A conduit comes down onto a robot's forearm and ends in a gland with an M32 neck. Two equal supports, one on each side, carry it; that makes 800 a year. Take the gland's axis and the forearm's rim as datum. The rim has M4 threads 51 mm to each side, level with the axis and 20 mm behind it. A sheet panel lies above, its underside at 159.3 mm, and the gland's nut clamps panel and supports together.

The cover leaves 60 mm to each side at the rim. A person may pull the gland sideways with 150 N, 199 mm above the rim. One support must also offer a place for an M4 earth stud near its foot.

The pull is what sizes this piece. Shared by two legs it is 75 N each, and if I count the feet as hinges, the leg sees 9 N m near 120 mm up. I bend it from 3.04 mm S235, 52 mm wide. A window of 100 × 20 mm in the leg leaves 32 mm of metal, and there the stress is about 180 MPa against a yield of 235.

The shape is a step with two bends: a foot that reaches 57 mm out, an upright leg, and a top that runs in to 0.5 mm from the gland's axis. Each top has half of a 32.5 mm hole, so the pair closes round the neck and the nut grips both.

Three 4.5 mm holes stand 20 mm apart in the foot. Turned round, the same piece fits the other side, and the spare front hole takes the earth stud.

CAD program (CadQuery, mm):

```python
"""Cable bracket. One of two; they meet round the gland's neck, whose nut clamps them to the user panel."""

import cadquery as cq

SHEET = 1.9  # panels
THREAD = {3: (0.5, 2.5, 3.4), 4: (0.7, 3.3, 4.5), 5: (0.8, 4.2, 5.5), 6: (1, 5, 6.6), 8: (1.25, 6.8, 9)}


def clear(d):
    return THREAD[d][2]


BRACKET_PITCH = 20
BRACKET_SCREW_Y = 51
COVER_H = 164.5
COVER_WALL = 2.5
GLAND_THREAD = 32
USER_TOP = COVER_H - COVER_WALL - 0.8  # the user panel's top face, above the rim
BRACKET_L, BRACKET_W, BRACKET_FOOT_W, BRACKET_GAP, BRACKET_WINDOW = 52, 80, 114, 1, (100, 20)
BRACKET_T, BRACKET_R = 3.04, 3.2
BRACKET_HOLES = [(k * BRACKET_PITCH, BRACKET_SCREW_Y) for k in (-1, 0, 1)]  # the front one takes an earth stud


def corners(*points):
    """The edges along X that pass nearest to the given (y, z) points."""
    a, b = [cq.selectors.NearestToPointSelector((0, y, z)) for y, z in points]
    return a + b


top, leg, foot = USER_TOP - SHEET - BRACKET_T, BRACKET_W / 2 - BRACKET_T, BRACKET_FOOT_W / 2
outer, upper = leg + BRACKET_T, top + BRACKET_T

bracket = (
    cq.Workplane("YZ")
    .polyline([
        (BRACKET_GAP / 2, top), (leg, top), (leg, 0), (foot, 0),
        (foot, BRACKET_T), (outer, BRACKET_T), (outer, upper), (BRACKET_GAP / 2, upper),
    ])
    .close()
    .extrude(BRACKET_L / 2, both=True)
    .edges(corners((leg, top), (outer, BRACKET_T)))
    .fillet(BRACKET_R)
    .edges(corners((outer, upper), (leg, 0)))
    .fillet(BRACKET_R + BRACKET_T)
)

window = (
    cq.Workplane("XZ")
    .center(0, upper / 2)
    .slot2D(*BRACKET_WINDOW, angle=90)
    .extrude(foot, both=True)
)
gland = cq.Workplane("XY").workplane(offset=top).circle((GLAND_THREAD + 0.5) / 2).extrude(BRACKET_T)
screws = cq.Workplane("XY").pushPoints(BRACKET_HOLES).circle(clear(4) / 2).extrude(BRACKET_T)

result = bracket.cut(window).cut(gland).cut(screws)
```
